A valve panel with its valves, 3.4 kg in all, hangs beside a crane trolley. Two supports carry it, and I need you to design that support.

It is welded to the outer face of a 40 mm high steel beam. The panel's back lies 30 mm out from that face. Taking the beam's top edge as datum, the panel has clearance holes for M6 screws at 25 mm and 185 mm down, one pair for each support. The screws come from outside and reach 11 mm beyond the panel's back. Screw heads stand out behind the panel between the supports. Nothing may rise above the beam's top. Twelve a year, for indoor use.

The load is about 17 N per post, so the threads and the weld decide the shape. I take solid 30 mm square bar in S235: its thickness sets the panel 30 mm off the beam without a spacer, and clears the screw heads behind it.

Thin tube would save weight but give an M6 screw only a few turns. In solid bar I tap 16 mm deep and still leave 11 mm behind the drilled hole.

The post is 205 mm long. Its top is flush with the beam, so 40 mm of it lies against the beam for welding, and it ends 20 mm below the lower screw. Sawing and two tapped holes are all the work; paint follows on the welded frame.

The part in CadQuery (millimetres):

```python
"""Panel post. z = 0 is its lower end, 205 below the beam's top edge; the panel lies on its +y face."""

import cadquery as cq

POST = 30
POST_L = 205
POST_HOLES = (20, 180)
PITCH = {3: 0.5, 4: 0.7, 5: 0.8, 6: 1, 8: 1.25, 10: 1.5, 12: 1.75, 16: 2}
CORE = {3: 2.5, 4: 3.3, 5: 4.2, 6: 5, 8: 6.8, 10: 8.5, 12: 10.2, 16: 14}


def tap(part, points, d, depth):
    """Blind threads, drilled three pitches deeper."""
    return (
        part.pushPoints(points)
        .hole(d, depth)
        .pushPoints(points)
        .hole(CORE[d], depth + 3 * PITCH[d])
    )


def frame_bar(length, holes):
    """Solid square bar along z with M6 holes at those heights in its +y face."""
    part = (
        cq.Workplane("XY")
        .box(POST, POST, length, centered=(True, True, False))
        .copyWorkplane(cq.Workplane("ZX", origin=(0, POST / 2, 0)))
    )
    return tap(part, [(z, 0) for z in holes], 6, 16)


def make_panel_post():
    return frame_bar(POST_L, POST_HOLES)


result = make_panel_post()
```
